Needed: the nut that holds a drone's pusher propeller on its motor shaft, at the very back of the fuselage in the open air. Measure from the rear face of the propeller's hub.

- The hub is 32 mm across. The shaft's M8 right-hand thread stands 8 mm out of it.
- The motor's knurled seat drives the hub, so the nut must clamp the hub against it.
- The propeller's drag turns the nut in the tightening direction. When the controller stops the motor, the propeller's inertia turns it the other way.
- Up to 7,000 rpm and 1.5 N m.
- It is removed in the field with a plain 3.5 mm bar, and should leave a smooth end to the airflow.
- Rain and dust, -10 to 45 °C.
- 20 a year.

At 7,000 rpm the nut should be round and balanced, so it is turned in one piece from 7075-T6 and polished. The seat and thread are cut first, then the dome.

The thread is 10 mm deep and the shaft enters 8 mm, a full diameter. The nut therefore reaches the hub before the shaft reaches the end of the thread. A 22 mm face spreads the clamping on the 32 mm hub. Drag tightens the thread only under power. When the motor is slowed, the propeller's inertia works to loosen it, and a plain thread has no lock against that: the nut could come off with the propeller. The M8 thread therefore has a nylon patch from 3 to 7 mm deep, where the shaft reaches it. The bar still undoes the nut, and one that spins on freely by hand is replaced.

The body is 24 mm long, with its rear edge rounded at 10 mm radius into a dome. Flats for a spanner would break that shape. I drill a 4 mm hole right across instead, 16.5 mm from the face, beyond the 12 mm drilling for the thread. A hole through both sides keeps the balance.

CAD program (FreeCAD, mm):

```python
"""Spinner nut. The propeller's drag tightens its right-hand thread, and a nylon patch holds it when the motor slows."""

import math

import FreeCAD as App
import Part
from FreeCAD import Vector

PROP_SHAFT = (8, 24)  # the pusher's M8 shaft
SPINNER_D, SPINNER_L, SPINNER_DOME = 22, 24, 10
SPINNER_TAP, SPINNER_DRILL = 10, 12  # depths
TOMMY_HOLE = (4, 16.5)  # diameter, place

UP = Vector(0, 0, 1)
RIGHT = Vector(1, 0, 0)

radius = SPINNER_D / 2
dome_x = radius - SPINNER_DOME
dome_z = SPINNER_L - SPINNER_DOME
dome_start = Vector(radius, 0, dome_z)
dome_middle = Vector(
    dome_x + SPINNER_DOME * math.cos(math.pi / 4),
    0,
    dome_z + SPINNER_DOME * math.sin(math.pi / 4),
)
dome_end = Vector(dome_x, 0, SPINNER_L)

half = Part.Wire([
    Part.LineSegment(Vector(0, 0, 0), Vector(radius, 0, 0)).toShape(),
    Part.LineSegment(Vector(radius, 0, 0), dome_start).toShape(),
    Part.Arc(dome_start, dome_middle, dome_end).toShape(),
    Part.LineSegment(dome_end, Vector(0, 0, SPINNER_L)).toShape(),
    Part.LineSegment(Vector(0, 0, SPINNER_L), Vector(0, 0, 0)).toShape(),
])
nut = Part.Face(half).revolve(Vector(0, 0, 0), UP, 360)

# M8, with a nylon patch from 3 to 7 deep
nut = nut.cut(Part.makeCylinder(PROP_SHAFT[0] / 2, SPINNER_TAP, Vector(0, 0, 0), UP))
nut = nut.cut(Part.makeCylinder(6.8 / 2, SPINNER_DRILL, Vector(0, 0, 0), UP))
nut = nut.cut(
    Part.makeCylinder(TOMMY_HOLE[0] / 2, 2 * SPINNER_D, Vector(-SPINNER_D, 0, TOMMY_HOLE[1]), RIGHT)
)

result = nut.removeSplitter()
Part.show(result)
```
